Each side of a carrier robot rests on a rocker arm that swings ±3 degrees. This part holds the arm's pivot pin, and a second pin that ends the swing, over a steel bed.

Datum: the bed's face, the arm's middle plane, and the wheel axle for lengths.

- Pivot pin: 30 mm, 250 mm behind the axle, 55.3 mm up.
- Stop pin: 30 mm, 155 mm behind the axle, 65.3 mm up.
- Both pins are 90 mm long under a 56 mm head, which takes two M5 screws on a 43 mm circle, level with the pin.
- The arm's hub, 62 mm across and 64 mm long over its bush flanges, turns on the pivot. The arm, 16 mm thick, comes down to 16 mm above the bed.
- Bed area: 54 mm inward, 52 mm outward, from 100 to 292 mm behind the axle.
- Load: the arm pushes the pivot pin up with 10 kN, and 1.5 kN lengthwise.
- 400 a year.

What matters here is that each pin's two bores line up. If they don't, the bushes wear at their edges. Two cheeks welded to a foot would move with the heat, so I mill the bracket from one block of 6061-T6 and bore both cheeks at one stroke.

The pins set the width at 90 mm. A 64.3 mm slot gives the hub 0.3 mm of play and leaves cheeks of 12.85 mm. Each cheek takes 5 kN on 30 × 12.85 mm, about 13 MPa, so aluminium is ample. The M5 threads for the pin heads go straight into the cheeks.

The floor is 12 mm thick, 4 mm under the arm. Six M8 screws hold it, in two rows 20 mm either side of the middle. There their heads stand beside the arm and 4 mm below the hub. The arm pushes the pin up, so the floor and these screws carry the load. Each cheek pulls with 5 kN, 18.6 mm outside its row of screws, which is 93 N m. On the 76 mm of floor nearest the pivot, less a 9 mm hole, that makes about 58 MPa, against a yield point of 240 MPa. The two rear screws take about 3.5 kN each, and up to twice that as the floor pries on them; an M8 screw of class 8.8, tightened to about 16 kN, holds that. Two 8 mm dowels, 115 mm apart, fix the bracket's place on the bed, so that the rocker stays square to the robot.

CAD program (CadQuery, mm):

```python
"""Rocker bracket. z is measured from the ground, so the bed's face is at z = 44.7; x is from the arm's middle plane, y to the rear from the axle."""

import math
import cadquery as cq


def polar(radius, angle, centre=(0, 0)):
    return (centre[0] + radius * math.cos(math.radians(angle)), centre[1] + radius * math.sin(math.radians(angle)))


def bolt_circle(diameter, count, start=0, centre=(0, 0)):
    return [polar(diameter / 2, start + 360 * k / count, centre) for k in range(count)]


T_BED = 12.7
CLEAR = {3: 3.4, 4: 4.5, 5: 5.5, 6: 6.6, 8: 9, 10: 11}
SEAM = 0.3  # the hub's end play in the slot
BODY_L = 1200  # the robot's length; here it only runs the slot out at both ends
BASE_TOP = 32
BED_TOP = BASE_TOP + T_BED
DOWEL = (8, 24)
WHEEL_D = 200
AXLE_Z = WHEEL_D / 2
PIVOT_Y = 250
PIVOT_D = 30
HUB_L = 60
BUSH_WALL = 2
FORK_W = 90
FORK_Y = (125, 288)
FORK_TOP = 138
FORK_FLOOR = 12
FORK_GAP = HUB_L + 2 * BUSH_WALL + SEAM
FORK_SCREWS, FORK_DOWELS = [(x, y) for x in (-20, 20) for y in (132, 205, 276)], [(0, 150), (0, 265)]
PIN_SCREW_CIRCLE = 43
STOP_PIN = (155, 110)
FORK_PINS = [(PIVOT_Y, AXLE_Z), STOP_PIN]

bracket = (
    cq.Workplane("YZ")
    .moveTo(FORK_Y[0], BED_TOP)
    .rect(FORK_Y[1] - FORK_Y[0], FORK_TOP - BED_TOP, centered=False)
    .pushPoints(FORK_PINS)
    .circle(PIVOT_D / 2)
    .pushPoints([p for pin in FORK_PINS for p in bolt_circle(PIN_SCREW_CIRCLE, 2, 0, pin)])
    .circle(5 / 2)
    .extrude(FORK_W / 2, both=True)
)

slot = cq.Workplane("XY", origin=(0, 0, BED_TOP + FORK_FLOOR)).box(
    FORK_GAP, BODY_L, FORK_TOP, centered=(True, True, False)
)

floor_holes = (
    cq.Workplane("XY", origin=(0, 0, BED_TOP))
    .pushPoints(FORK_SCREWS)
    .circle(CLEAR[8] / 2)
    .pushPoints(FORK_DOWELS)
    .circle(DOWEL[0] / 2)
    .extrude(FORK_FLOOR)
)

result = bracket.cut(slot).cut(floor_holes)
```
